A spur pinion hangs on a gearbox shaft that points straight down. Something must hold it up against the shaft's shoulder.

- Shaft: 32 mm diameter, M12 thread in its end.
- Pinion: its lower face has a recess, 46 mm in diameter and 10 mm deep. The shaft ends 1 mm above the recess floor, so that the pinion can be drawn tight.
- A turning plate passes 2 mm below the pinion's lower face. Nothing may stand out of the recess.
- The teeth are straight, so there is no axial thrust; only the pinion's weight and vibration act.
- Twelve a year, in a damp hall, removable with hand tools.

With a plate passing 2 mm below, the screw head has to disappear. I use a disc with a countersunk M12 screw. The countersink is 27 mm across and 6.75 mm deep, so a disc 10 mm thick keeps 3.25 mm under the cone and lies flush in the recess.

At 44 mm diameter it drops in with 1 mm all round and overlaps the 32 mm bore by 6 mm. That ring bears on the pinion, while the 1 mm gap under the shaft's end lets the screw pull it tight against the shoulder. With no thrust from straight teeth, mild steel S235 is ample.

The disc is laser cut from plate, drilled 13.5 mm, countersunk and blackened. Paint would crush under the clamped face and loosen the screw.

The part in build123d (millimetres):

```python
"""Small retainer, drawn upside down: the face at z = 0 bears on the pinion, and the countersunk face, on top here, points down in the machine."""

from collections import namedtuple
from build123d import *

OUT, IN, BACK, FRONT, UP, DOWN = (Vector(v) for v in ((1, 0, 0), (-1, 0, 0), (0, 1, 0), (0, -1, 0), (0, 0, 1), (0, 0, -1)))
ON_Z = (Align.CENTER, Align.CENTER, Align.MIN)
CLEAR = {4: 4.5, 6: 6.6, 8: 9, 10: 11, 12: 13.5, 16: 17.5, 20: 22, 24: 26}  # ISO 273 medium
COUNTERSINK = {6: (13.5, 4), 12: (27, 8), 16: (33.6, 10), 20: (40.3, 12)}  # across and key, for ISO 10642 heads
Retainer = namedtuple("Retainer", "name d t screw length")  # the disc that holds a pinion against its shaft's shoulder; the shaft's thread is DIN 332-2
SMALL_RETAINER = Retainer("Small retainer", 44, 10, 12, 30)


def rounds(d, points, way, length, mode=Mode.ADD):
    with Locations(*[Plane(Vector(p), z_dir=way) for p in points]):
        Cylinder(d / 2, length, align=ON_Z, mode=mode)


def holes(d, points, way, depth):
    rounds(d, points, way, depth, Mode.SUBTRACT)


def through(d, spots, t):
    holes(d, [(x, y, 0) for x, y in spots], UP, t)


def lead_in(d, point, way, size=1):
    """A chamfer at the mouth of a bore."""
    with Locations(Plane(Vector(point), z_dir=way)):
        Cone(d / 2 + size, d / 2, size, align=ON_Z, mode=Mode.SUBTRACT)


def countersunk(d, spots, t):
    through(CLEAR[d], spots, t)
    for x, y in spots:
        lead_in(CLEAR[d], (x, y, t), DOWN, (COUNTERSINK[d][0] - CLEAR[d]) / 2)


disc = SMALL_RETAINER

with BuildPart() as part:
    Cylinder(disc.d / 2, disc.t, align=ON_Z)
    countersunk(disc.screw, [(0, 0)], disc.t)

result = part.part
```
